We roll a camera about its lens by turning it inside a large thin bearing, 110 × 126 × 8. I need the rear half of the hub that grips the bearing's inner ring. The front half is a gear wheel. Its Ø110 pilot enters the bearing by 2 mm, and six M4 screws on a 102 circle come through it towards you.

Take the bearing's front as zero. Its inner ring may be touched up to Ø115 only. The frame behind the bearing has a 121 mm hole and ends 12 behind zero. The camera body passes right through: 70 mm square with corners of R12, centred. So does the plate that carries it, 40 wide, from 35 to 42 below the axis; it turns with your part. The two lowest of the six screws also hold this plate, against the wheel's front.

The load is 6.5 kg of camera and lens, and the drive gives 7 N·m at peak. It turns 32° each way under a rain cover. One per camera head, 12 heads a year.

The carrying plate's lower corners set the bore. They reach √(20² + 42²) = 46.5 mm from the axis, so Ø94 leaves 0.5 mm, which is enough as nothing moves between them. The camera's corners reach (35 − 12) × √2 + 12 = 44.5 mm. Between that bore and the bearing's 110 there are only 8 mm, and an M4 thread leaves about 2 mm of metal on each side. That calls for 7075.

I turn the ring from tube and tap it on the mill. A Ø115 shoulder, 4 mm thick, bears on the back of the inner ring and runs 3 mm clear in the frame's hole. The Ø110 journal stops 0.2 mm short of the wheel's pilot, so the screws squeeze the bearing ring and the two halves don't meet.

The threads run through the full 9.8 mm. The two screws that also hold the carrying plate take the load. They stand 51 mm apart, so 7 N·m puts 7 / 0.051 = 137 N across each, and the weight adds 6.5 × 9.81 / 2 = 32 N, 169 N in all. A tightened M4 clamps with at least 2000 N, which at a friction of 0.15 holds 300 N.

The model, in build123d:

```python
"""Roll ring."""

from functools import cache
from math import cos, radians, sin
from build123d import *

LEAD = 0.5
CAGE_T = 12
ROLL_BEARING, ROLL_BORE, ROLL_PCD, ROLL_SHOULDERS = (110, 126, 8, 117.5), 94, 102, (115, 121)  # crossed rollers RA11008
ROLL_PILOT = 2
X = Vector(1, 0, 0)
Z = Vector(0, 0, 1)
HANG = (Align.CENTER, Align.CENTER, Align.MAX)


def polar(radius, angle):
    return radius * cos(radians(angle)), radius * sin(radians(angle))


def circle_of(diameter, count, start=0):
    return [polar(diameter / 2, start + 360 * k / count) for k in range(count)]


def facing(point, way, across=None):
    """A place whose z points along way."""
    return Plane(origin=point, z_dir=way, x_dir=across).location


def level(points, z, way=Z):
    """Places on a face at height z that looks along way."""
    return [facing((x, y, z), way, X) for x, y in points]


def half_section(points):
    """A turned section from (diameter, z); a third number chamfers that corner."""
    with BuildSketch(Plane.XZ) as sketch:
        Polygon(*[(p[0] / 2, p[1]) for p in points], align=None)
        for d, z, size in (p for p in points if len(p) == 3):
            chamfer(sketch.vertices().sort_by_distance((d / 2, z, 0))[0], size)
    return sketch.sketch


def drill(places, diameter, depth):
    with Locations(*places):
        Cylinder(diameter / 2, depth, align=HANG, mode=Mode.SUBTRACT)


ROLL_SCREWS = circle_of(ROLL_PCD, 6, 240)


@cache
def make_roll_ring():
    """Enters the roll bearing from behind; z = 0 is the bearing's front."""
    journal, back = ROLL_BEARING[0], -ROLL_BEARING[2]
    with BuildPart() as ring:
        revolve(half_section([(ROLL_BORE, -CAGE_T, LEAD), (ROLL_SHOULDERS[0], -CAGE_T, LEAD), (ROLL_SHOULDERS[0], back), (journal, back),
                              (journal, -ROLL_PILOT - 0.2, LEAD), (ROLL_BORE, -ROLL_PILOT - 0.2)]), Axis.Z)
        drill(level(ROLL_SCREWS, 0), 4, CAGE_T)
    return ring.part


result = make_roll_ring()
```
